Middle segment of a robot finger. Datum: the knuckle axis; x across from the finger's middle, y to the back, z along the straight finger.

- First segment: two ears, from 3.75 to 5.5 mm each side of the middle, on a 2 mm pin at y 0.5, z 44. Bend 90°.
- Drive link: an eye 2.5 mm thick on a 2 mm pin, 6 mm long, at y -6.5, z 48.5. It pulls with up to 530 N.
- Fingertip: a lug 6.7 mm wide on a 2 mm pin at y -7, z 73, turning 79°. Caps of 4.2 mm diameter on that pin begin 5.35 mm from the middle.
- A second link, 2.5 mm thick, and a flat lead, 2.5 mm wide, run through lengthwise.
- Both turning joints have lined bushes of 2.5 mm outside diameter.
- A soft pad is bonded to the front.
- The next finger is 20.5 mm away.
- 4,000 a year.

This is a small hollow body with slots from both ends, needed 4,000 times a year. Investment casting in A356 forms the slots with a slide from each end. The three pivots are then reamed in line in a jig, since a casting alone wouldn't hold them parallel. It is painted.

The section is 14 mm wide and 14.6 mm deep. A slot of 2.8 mm runs down the middle for both links and the lead. Beside it stand two cheeks, 1.95 mm thick, that hold the drive link's pin and the first joint's bushes. The pin reaches 1.6 mm into each, so its 530 N put 530 / (2 x 2 x 1.6) = 83 MPa on them.

The first segment's ears swing in pockets outside the cheeks, covered by walls of 1.25 mm, which thin to 0.9 mm where each pocket's rear corner meets the rounding of the back. Toward the tip the slot widens to 7.2 mm for the fingertip's lug. The bosses there end 5.1 mm from the middle, 0.25 mm short of the caps. The flanks are set back by 0.9 mm where the pad wraps round them, so that its edges lie in a recess. The front itself is not set back: there the pad's 1.1 mm stand proud.

The part in CadQuery (millimetres):

```python
"""Second phalanx."""

import math
import cadquery as cq

PIN = 2.0  # all link pins
PRESS = -0.02
SEAT = -0.01
SIDE_PLAY = 0.25
LINER = 0.25
MIDDLE_PIVOT = (0.5, 44.0)
TIP_PIVOT = (-7.0, 73.0)
FORK_EYE = (-6.5, 48.5)
FINGER_BACK = 5.0
FINGER_CORNER = 3.2
PAD_T = 1.1
CHANNEL_X, CHANNEL_BACK, SLOT_X, CHEEK_X, EAR_X = 3.6, 3.7, 1.4, 3.35, 5.5
SECOND_FRONT, SECOND_HALF, SECOND_BRIDGE, SECOND_POCKET_Z = -9.6, 7.0, -8.3, 62.3
EAR_ROOM = (-5.6, 3.0, 40, 50.2)  # in the second phalanx, for the ears of the first
SECOND_SIDE = [(6, 44.2), (3.3, 44.5), (-10.7, 56.3), (-10.7, 69.2), (-7, 72.8), (6, 72.8)]
SECOND_PAD_SIDE = [(-11.5, 57.0), (-3.3, 50.1), (-3.3, 70.0), (-7.5, 70.0), (-11.5, 68.2)]
TIP_HUB_R = 2.1
TIP_EAR_X = 5.1


def lever(a, ra, b, rb, half):
    """Two circles (centre, radius), joined by their tangents."""
    way = math.atan2(b[1] - a[1], b[0] - a[0])
    turn = math.acos((ra - rb) / math.dist(a, b))

    def rim(centre, radius, angle):
        return centre[0] + radius * math.cos(angle), centre[1] + radius * math.sin(angle)

    return (
        cq.Workplane("YZ")
        .moveTo(*rim(a, ra, way - turn))
        .lineTo(*rim(b, rb, way - turn))
        .threePointArc(rim(b, rb, way), rim(b, rb, way + turn))
        .lineTo(*rim(a, ra, way + turn))
        .threePointArc(rim(a, ra, way + math.pi), rim(a, ra, way - turn))
        .close()
        .extrude(half, both=True)
    )


def across(corners, half):
    """Extrudes a side view (y, z) along x."""
    return cq.Workplane("YZ").polyline(corners).close().extrude(half, both=True)


def cheeks(centre, radius, x0, x1):
    """The same disc on both sides."""
    return (
        cq.Workplane("YZ", origin=(x0, 0, 0))
        .moveTo(*centre)
        .circle(radius)
        .extrude(x1 - x0)
        .mirror("YZ", union=True)
    )


def bush_seat(bore):
    return bore + 2 * LINER + SEAT


def pin_hole(centre, d, half):
    return cq.Workplane("YZ").moveTo(*centre).circle(d / 2).extrude(half, both=True)


# The section of a digit, trimmed to its side view
blank = (
    cq.Workplane("XY")
    .box(2 * SECOND_HALF, FINGER_BACK - SECOND_FRONT, 35, centered=(True, False, False))
    .translate((0, SECOND_FRONT, 40))
    .edges("|Z")
    .fillet(FINGER_CORNER)
    .intersect(across(SECOND_SIDE, 30))
)

# Sets the phalanx back where its pad lies
pad_core = (
    cq.Workplane("XY")
    .box(2 * (SECOND_HALF + 0.2 - PAD_T), 10 - PAD_T - SECOND_FRONT, 80, centered=(True, False, False))
    .translate((0, SECOND_FRONT, 0))
    .edges("|Z and <Y")
    .fillet(FINGER_CORNER + 0.4 - PAD_T)
)
pad_seat = (
    across([(-12, 44), (SECOND_PAD_SIDE[1][0], 44), *SECOND_PAD_SIDE[2:]], 30)
    .edges(cq.selectors.NearestToPointSelector((0, *SECOND_PAD_SIDE[2])))
    .fillet(0.6)
    .cut(pad_core)
)

y0, y1, z0, z1 = EAR_ROOM
ear_room = (
    cq.Workplane("YZ", origin=(CHEEK_X, 0, 0))
    .moveTo(y0, z0)
    .rect(y1 - y0, z1 - z0, centered=False)
    .extrude(EAR_X + SIDE_PLAY - CHEEK_X)
    .mirror("YZ", union=True)
)

channel = across(
    [
        (SECOND_BRIDGE, SECOND_POCKET_Z),
        (CHANNEL_BACK, SECOND_POCKET_Z),
        (CHANNEL_BACK, 80),
        (-12, 80),
        (-12, 68),
        (SECOND_BRIDGE, 68),
    ],
    CHANNEL_X,
)
slot = across(
    [(-12, 40), (CHANNEL_BACK, 40), (CHANNEL_BACK, 65), (SECOND_BRIDGE, 65), (SECOND_BRIDGE, 56), (-12, 56)],
    SLOT_X,
)

second_phalanx_blank = (
    blank.cut(pad_seat)
    .cut(ear_room)
    .union(lever(MIDDLE_PIVOT, 2.1, (1.8, 50), 2.1, CHEEK_X))
    .union(lever(FORK_EYE, 2.3, (-5.2, 55), 3.0, CHEEK_X))
    .cut(cheeks(TIP_PIVOT, TIP_HUB_R + 0.3, TIP_EAR_X, 10))
    .union(cheeks(TIP_PIVOT, TIP_HUB_R, CHANNEL_X, TIP_EAR_X))
    .cut(channel)
    .cut(slot)
)

result = (
    second_phalanx_blank
    .cut(pin_hole(MIDDLE_PIVOT, bush_seat(PIN), 4))
    .cut(pin_hole(FORK_EYE, PIN + PRESS, 4))
    .cut(pin_hole(TIP_PIVOT, bush_seat(PIN), 6))
)
```
